Middle section of a micro servo's case; it carries the drive between two covers. Datum: centre of the servo's base, z up, x toward the output; mm.

- Covers: 23.8 x 11.7, meeting it at z = 6.9 and 19.4; inside faces at y = ±4.85, and at x = ±10.9 in the top one, -11.1 and 10.9 in the bottom one
- Model cut-out: 24.2 x 12.1
- Motor: 10 across, flats 8 apart facing x, axis x = -6.45, front at z = 18.4, nose 4.0
- Potentiometer: 8.6 square, 4 high, axis x = 5.4, top at z = 18.4, tab 4.4 wide reaching 5.2 toward +x; open well in its top, 6.4 across and free to 2.0 deep, which the output shaft's 1.2 tip enters through the bush
- Bush: 3.4 across, 2 long, x = 5.4, flush at z = 19.4; 70 N sideways
- Gear pin: 1.2 across, x = -0.6, end at z = 17.8; 25 N
- Screws: 1.2, at x = ±10.6, y = ±4.55
- Board's lead end: 5.7 wide, at x = 10.6, z = 2.3 to 3.1; needs locating and backing from above
- Lead: three 1 mm wires on a notch floor at z = 1.43, 3.3 wide, in the bottom cover's +x wall, with a V groove 0.4 deep and 0.8 wide down each side at x = 11.4; needs clamping
- 50,000 a year

The motor, pin and bush must keep their distances, so one piece should hold all three. I mould it in PA6-GF30, with a 1 mm deck at z = 18.4 to 19.4. The seats for the motor's nose, the pin and the bush all open upward, so one mould half can form them.

- The nose hole is 4.02, which centres the motor. The pocket below is 3 deep with 0.1 play a side for glue.
- The potentiometer's pocket follows its tab, so it fits one way only.
- The bush hole is 3.37, a press fit of 0.03.
- Walls are 1 mm, 0.8 at the motor's end, about 0.7 beside its round sides, 0.57 outside the screw holes and 0.35 at the thinnest, between the motor's pocket and the two screw holes beside it. With 0.5 degrees of draft the widest section is 23.91 x 11.81, which passes the cut-out.
- Lips 0.8 high locate the covers with 0.03 play.
- Two stepped posts straddle the board's end and back it.
- A tongue between them ends at z = 2.18, which squeezes the wires to 0.75.

The model, in build123d:

```python
"""Middle case."""

from math import radians, tan
from build123d import *

LENGTH = 23.8
WIDTH = 11.7
CORNER_R = 0.8
LOWER_SEAM = 6.9
UPPER_SEAM = 19.4
DRAFT = 0.5
CAP_TOP = 30.8
SCREW_INSET = 1.3
SCREW_PLACES = [(i * (LENGTH / 2 - SCREW_INSET), j * (WIDTH / 2 - SCREW_INSET)) for i in (-1, 1) for j in (-1, 1)]
WALL, THIN_WALL = 1.0, 0.8  # the thin one lies beside the motor
INSIDE_R = 0.25
HOLLOW_R = 0.7
SCREW_HOLE = 1.35
SEAT_DEPTH, SEAT_PLAY, NOSE_PLAY = 3.0, 0.1, 0.02  # glue pockets of motor and potentiometer; the motor is centred by its nose
LIP_H, LIP_T, LIP_PLAY, LEAD_IN = 0.8, 0.8, 0.03, 0.25  # lips that locate the covers; a tight one springs the wall aside
SIDE_LIP_L, SIDE_LIP_PITCH, END_LIP_L = 2.0, 15.8, 5.0
RIB_T, PIN_BOSS_D, PIN_BOSS_H, PIN_CORE_D = 0.7, 3.0, 0.1, 1.7
POST_W, POST_PITCH, POST_PLAY = 1.2, 6.1, 0.05  # two posts aim and back the board's lead end
DECK_Z = UPPER_SEAM - WALL
SEAT_Z = DECK_Z - SEAT_DEPTH
MODULE = 0.3  # of the gears; with their tooth counts it sets the distances between the axes
MOTOR_TEETH, PINION_TEETH, WHEEL_TEETH = 7, 8, 32
OUTPUT_X = 5.4
PIN_X = OUTPUT_X - MODULE * (PINION_TEETH + WHEEL_TEETH) / 2
MOTOR_X = PIN_X - MODULE * (MOTOR_TEETH + WHEEL_TEETH) / 2
PIN_D = 1.2
PIN_L = 12
PIN_END_PLAY = 0.3
PIN_Z = CAP_TOP - WALL - PIN_L
BUSH_D = 3.4
BUSH_BODY_L = 2.0
BUSH_PRESS = 0.03
BUSH_Z = UPPER_SEAM - BUSH_BODY_L
TIP_D = 1.2
MOTOR_D = 10.0
MOTOR_FLATS = 8.0
MOTOR_L = 15.0
MOTOR_NOSE_D = 4.0
STAND_OFF = 0.3
POT_W = 8.6
POT_TAB_W = 4.4
POT_TAB_X = 5.2
BOARD_T = 0.8
BOARD_END_W = 5.7
BOARD_TOP = DECK_Z - MOTOR_L - STAND_OFF
BOARD_Z = BOARD_TOP - BOARD_T
WIRE_D = 1.0
LEAD_Z = BOARD_Z - WIRE_D / 2
NOTCH_W, NOTCH_H = 3 * WIRE_D + 0.3, 0.75 * WIRE_D  # the wires are squeezed by a quarter
TONGUE_KEY, TONGUE_PLAY = 0.4, 0.1
UP = (Align.CENTER, Align.CENTER, Align.MIN)


def level(z):
    return Plane.XY.offset(z)


def lean(height):
    """How far a drafted wall moves over a height."""
    return height * tan(radians(DRAFT))


def drafted(outline, z0, z1, angle=DRAFT, end_r=0):
    """A prism that has the outline's size at z0 and narrows toward z1, where its edges may be rounded."""
    with BuildPart(mode=Mode.PRIVATE) as prism:
        extrude(level(z0) * outline, abs(z1 - z0), (0, 0, z1 - z0))
        draft(prism.faces().filter_by(Plane.XY, reverse=True), level(z0), angle if z1 > z0 else -angle)
        if end_r:
            fillet(prism.faces().filter_by(Plane.XY).sort_by(Axis.Z)[-1 if z1 > z0 else 0].edges(), end_r)
    return prism.part


def motor_outline(play=0.0):
    with BuildSketch(mode=Mode.PRIVATE) as outline:
        Circle(MOTOR_D / 2 + play)
        Rectangle(MOTOR_FLATS + 2 * play, 2 * MOTOR_D, mode=Mode.INTERSECT)
    return outline.sketch


def pot_outline(play=0.0):
    with BuildSketch(mode=Mode.PRIVATE) as outline:
        RectangleRounded(POT_W + 2 * play, POT_W + 2 * play, 1.0 + play)
        Rectangle(POT_TAB_X + play, POT_TAB_W + 2 * play, align=(Align.MIN, Align.CENTER))
    return outline.sketch


def hollow_outline(grow=0.0):
    """The room inside the two lower case parts; the end wall beside the motor is the thin one."""
    with BuildSketch(mode=Mode.PRIVATE) as outline:
        with Locations(((THIN_WALL - WALL) / 2, 0)):
            RectangleRounded(LENGTH - WALL - THIN_WALL + 2 * grow, WIDTH - 2 * WALL + 2 * grow, HOLLOW_R)
    return outline.sketch


def keys(pitch):
    """Two diamonds in the middle of the end wall, one on each side of the lead."""
    with BuildSketch(mode=Mode.PRIVATE) as diamonds:
        with Locations(((LENGTH - WALL) / 2, 0)), GridLocations(0, pitch, 1, 2):
            RegularPolygon(TONGUE_KEY, 4)
    return diamonds.sketch


grow = lean(UPPER_SEAM - LOWER_SEAM) / 2
side, near_end, far_end = WIDTH / 2 - WALL - LIP_PLAY, LENGTH / 2 - WALL - LIP_PLAY, LENGTH / 2 - THIN_WALL - LIP_PLAY
with BuildPart() as case:
    with BuildSketch(level(LOWER_SEAM)):
        RectangleRounded(LENGTH + 2 * grow, WIDTH + 2 * grow, CORNER_R + grow)
    extrude(amount=UPPER_SEAM - LOWER_SEAM, taper=DRAFT)
    # Room under the deck, widened beside the motor
    add(drafted(hollow_outline(grow), LOWER_SEAM, SEAT_Z), mode=Mode.SUBTRACT)
    with Locations((MOTOR_X, 0)):
        add(drafted(motor_outline(SEAT_PLAY + lean(SEAT_Z - LOWER_SEAM)), LOWER_SEAM, SEAT_Z), mode=Mode.SUBTRACT)
    # Two cores beside the gear pin, which keep the walls even
    with BuildSketch(level(SEAT_Z)) as cores:
        with Locations((OUTPUT_X - POT_W / 2 - THIN_WALL, 0)):
            Rectangle(MOTOR_D / 2, WIDTH - 2 * WALL, align=(Align.MAX, Align.CENTER))
        Rectangle(LENGTH, PIN_BOSS_D, mode=Mode.SUBTRACT)
        with Locations((MOTOR_X, 0)):
            add(motor_outline(THIN_WALL), mode=Mode.SUBTRACT)
        fillet([v for v in cores.vertices() if abs(v.Y) < PIN_BOSS_D or abs(v.Y) > side], INSIDE_R)
    extrude(amount=SEAT_DEPTH, mode=Mode.SUBTRACT)
    # Ribs that run on past the seam as lips for the bottom cover
    with BuildSketch(mode=Mode.PRIVATE) as ribs:
        with Locations((PIN_X, 0)), GridLocations(0, 2 * side, 1, 2):
            Rectangle(RIB_T, 2 * LIP_T)
        with Locations((near_end, 0)), GridLocations(0, POST_PITCH, 1, 2):
            Rectangle(2 * LIP_T, POST_W)
        with Locations((-far_end, 0)):
            Rectangle(2 * (far_end + MOTOR_X - MOTOR_FLATS / 2 - 2 * SEAT_PLAY), 2 * WALL)
        Rectangle(LENGTH - WALL, WIDTH - WALL, mode=Mode.INTERSECT)
    for rib in ribs.faces():
        add(drafted(rib, LOWER_SEAM, DECK_Z, -DRAFT))
    with BuildSketch(level(LOWER_SEAM)):
        add(ribs.sketch)
        add(hollow_outline(-LIP_PLAY), mode=Mode.INTERSECT)
        Rectangle(LENGTH, WIDTH, align=(Align.MIN, Align.CENTER), mode=Mode.SUBTRACT)
    extrude(amount=-LIP_H)
    # The two ribs at the lead end run on as posts, whose stepped feet straddle the board's end and stand on it
    with BuildPart():
        for j in (-1, 1):
            with BuildSketch(mode=Mode.PRIVATE) as post:
                with Locations((near_end, j * POST_PITCH / 2)):
                    Rectangle(LIP_T, POST_W, align=(Align.MAX, Align.CENTER))
            add(drafted(post.sketch, LOWER_SEAM, BOARD_Z))
        jaw = BOARD_END_W / 2 + POST_PLAY
        with BuildSketch(Plane.YZ):
            Polygon((0, BOARD_Z), (jaw + LEAD_IN, BOARD_Z), (jaw, BOARD_Z + LEAD_IN), (jaw, BOARD_TOP), (0, BOARD_TOP), align=None)
            mirror(about=Plane.YZ)
        extrude(amount=LENGTH / 2, mode=Mode.SUBTRACT)
    # Tongue that closes the lead's notch and pinches the lead; its V edges run in the notch's grooves
    with BuildSketch(mode=Mode.PRIVATE) as tongue:
        with Locations((LENGTH / 2, 0)):
            Rectangle(WALL - grow, NOTCH_W - 2 * TONGUE_PLAY, align=(Align.MAX, Align.CENTER))
        add(keys(NOTCH_W - 2 * TONGUE_PLAY))
    add(drafted(tongue.sketch, LOWER_SEAM, LEAD_Z + NOTCH_H / 2))
    # Pockets of the motor and the potentiometer, and a core under the gear pin
    with BuildSketch(level(SEAT_Z)):
        with Locations((MOTOR_X, 0)):
            add(motor_outline(SEAT_PLAY))
        with Locations((OUTPUT_X, 0)):
            add(pot_outline(SEAT_PLAY))
    extrude(amount=SEAT_DEPTH, mode=Mode.SUBTRACT)
    with Locations((PIN_X, 0, SEAT_Z)):
        Cylinder(PIN_CORE_D / 2, PIN_Z - PIN_END_PLAY - WALL - SEAT_Z, align=UP, mode=Mode.SUBTRACT)
    # Deck: bosses and holes for the motor's nose, the gear pin, the bush and the screws
    with Locations((OUTPUT_X, 0, BUSH_Z - THIN_WALL)):
        Cylinder(BUSH_D / 2 + WALL, DECK_Z - BUSH_Z + THIN_WALL, align=UP)
        Cylinder(TIP_D / 2 + 0.25, THIN_WALL, align=UP, mode=Mode.SUBTRACT)
    with Locations((PIN_X, 0, UPPER_SEAM)):
        Cylinder(PIN_BOSS_D / 2, PIN_BOSS_H, align=UP)
    for x, d, floor, top in ((PIN_X, PIN_D, PIN_Z - PIN_END_PLAY, UPPER_SEAM + PIN_BOSS_H), (OUTPUT_X, BUSH_D - BUSH_PRESS, BUSH_Z, UPPER_SEAM)):
        with Locations((x, 0, top)):
            CounterSinkHole(d / 2, d / 2 + 0.15, top - floor, 90)
    with Locations((MOTOR_X, 0, DECK_Z)):
        Cylinder((MOTOR_NOSE_D + NOSE_PLAY) / 2, WALL, align=UP, mode=Mode.SUBTRACT)
    with Locations(*[(x, y, LOWER_SEAM) for x, y in SCREW_PLACES]):
        Cone(SCREW_HOLE / 2 + 2 * grow, SCREW_HOLE / 2, UPPER_SEAM - LOWER_SEAM, align=UP, mode=Mode.SUBTRACT)
    # Lips for the top cover
    with BuildSketch(level(UPPER_SEAM)):
        with GridLocations(SIDE_LIP_PITCH, 2 * side - LIP_T, 2, 2):
            Rectangle(SIDE_LIP_L, LIP_T)
        with GridLocations(2 * near_end - LIP_T, 0, 2, 1):
            Rectangle(LIP_T, END_LIP_L)
    extrude(amount=LIP_H)
    chamfer(case.edges().group_by(Axis.Z)[-1], LEAD_IN)

result = case.part
```
